Nitrogen at up to 80 bar, with some mineral oil, must stay for ten years in a tube of 13 mm bore round a sliding 5.96 mm chromed rod. The seal between them rests against a flat brass guide with 0.02 mm gaps at rod and bore. From the gas side, a plastic ring, 8.6 mm inside and 10.4 mm outside at its tip, projects 3 mm from a broad shoulder and holds the seal in place. During charging, nitrogen is forced in from the guide's side and must be able to pass. 500,000 a year.

Gas has to pass one way only, which calls for lips: a U-ring open toward the gas. Pressure inside the U presses the lips on rod and bore, while charging gas from behind folds one aside. Nitrile withstands the oil; a hard grade, 85 Shore A, resists being squeezed into the gaps.

The back is a solid 2 mm ring that fills the space between rod and bore. Two lips, 1.1 mm thick, rise 2.5 mm from it, so they end 0.5 mm short of the plastic ring's shoulder. Between them, the U's root is 1.3 mm wide and takes the ring's tip without pinching the lips. Each lip is moulded about 0.35 mm oversize, so it seals before pressure builds up. A 0.6 mm bevel at the tip leads it in.

The ring is compression moulded and parted at its back, which keeps flash off the sealing edges.

CAD program (CadQuery, mm):

```python
"""Seal. U-ring with its lips toward the gas, drawn as moulded: each lip has a bevel to lead it in, and presses seal_bite into rod or bore."""

import cadquery as cq

tube_d = 15
wall = 1
bore = tube_d - 2 * wall
guide_bore = 6
seal_h, seal_back, seal_lip, seal_bevel, seal_bite = 4.5, 2, 1.1, 0.6, 0.35  # 85 Shore A, ISO 3302-1 class M2
edge_r = 0.5

inner, outer = guide_bore / 2, bore / 2
points = [
    (inner, 0), (inner, -seal_back), (inner - seal_bite, seal_bevel - seal_h), (inner, -seal_h),
    (inner - seal_bite + seal_lip, -seal_h), (inner + seal_lip, -seal_back),
    (outer - seal_lip, -seal_back), (outer + seal_bite - seal_lip, -seal_h),
    (outer, -seal_h), (outer + seal_bite, seal_bevel - seal_h), (outer, -seal_back), (outer, 0),
]
groove_corners = cq.selectors.BoxSelector(
    (inner + seal_lip / 2, -seal_back - 0.1, -1),
    (outer - seal_lip / 2, -seal_back + 0.1, 1),
)
section = cq.Sketch().polygon(points + points[:1]).vertices(groove_corners).fillet(edge_r).reset()

result = cq.Workplane("XZ").placeSketch(section).revolve(360, (0, 0, 0), (0, 1, 0))
```
